Design the driven pulley of a three-speed bench drill. Datum: top face of the upper bearing's inner ring, z = 0, upward.

- Sits on a steel sleeve, 16.04 mm across, that stands 10 mm above the datum. A 7.7 mm spindle slides up and down inside.
- The inner ring is 21.2 mm across; outside that nothing may touch. The housing round the bearing rises to z 3.3, the cover's roof is at z 37.
- The motor runs at 6,000 rpm, 100 mm away. Its pulley has 14, 27 and 36 mm steps, 7.5 mm high each, from z 5 upward.
- Belt: flat, elastic, 6 × 0.8 mm, 280 mm long inside, 3 N a strand for each 1 % of stretch. Moved by hand; it should be stretched 5 to 7 % on every pair.
- Speeds near 1,900, 4,700 and 8,500 rpm.
- Torque up to 0.43 N m. 8,000 a year.

Speeds and belt length together fix the steps. Opposite 14, 27 and 36 mm I put 46, 34.5 and 25 mm. Counting the belt's thickness, 6,000 × 14.8 / 46.8 = 1,900 rpm; the others give 4,730 and 8,560. The belt's path is 296 to 297 mm on every pair, a stretch of about 6 %, so it has about 18 N in each strand whichever pair it runs on.

Each tread is 7.5 mm high for the 6 mm belt and crowned by 0.2 mm, which keeps the belt centred. A 48 mm flange under the largest step stops it from dropping off.

Below the flange a hub, 20.5 mm across, rests on the inner ring alone and holds the flange 0.7 mm above the housing. The bore is reamed to 16 mm and pressed on the sleeve, 0.04 mm tight, so no set screw upsets the balance or breaks a tread.

It is turned from aluminium 6061 bar, bore and treads in one chucking, so that they run true at 8,560 rpm.

The model, in CadQuery:

```python
"""Spindle pulley.

z = 0 is the lower edge of the largest tread, 5 mm above the brief's datum.
PULLEY_Z, SEAT_Z and RING_Z count from the underside of the drill's head; RING_Z is the datum.
"""

import cadquery as cq

B6903 = (17, 30, 7, 21.2)
SPINDLE_STEPS = (46, 34.5, 25)
STEP_H = 7.5
CROWN = 0.2
PULLEY_Z = 96
SEAT_Z = 77
FLANGE_D = 20.5
PULLEY_BORE = 16
RING_Z = SEAT_Z + 2 * B6903[2]

SPINDLE_PULLEY = [(FLANGE_D, RING_Z - PULLEY_Z), (FLANGE_D, -1), (SPINDLE_STEPS[0] + 2, -1), (SPINDLE_STEPS[0] + 2, -0.3), (SPINDLE_STEPS[0] + 1.4, 0)]

profile = cq.Workplane("XZ").moveTo(PULLEY_BORE / 2, RING_Z - PULLEY_Z)
for d, z in SPINDLE_PULLEY:
    profile = profile.lineTo(d / 2, z)

# The edges of the three treads lie CROWN below their middles.
for k, d in enumerate(SPINDLE_STEPS):
    profile = profile.lineTo(d / 2 - CROWN, k * STEP_H).threePointArc(
        (d / 2, (k + 0.5) * STEP_H), (d / 2 - CROWN, (k + 1) * STEP_H)
    )

result = (
    profile.lineTo(PULLEY_BORE / 2, len(SPINDLE_STEPS) * STEP_H)
    .close()
    .revolve(360, (0, 0, 0), (0, 1, 0))
)
```
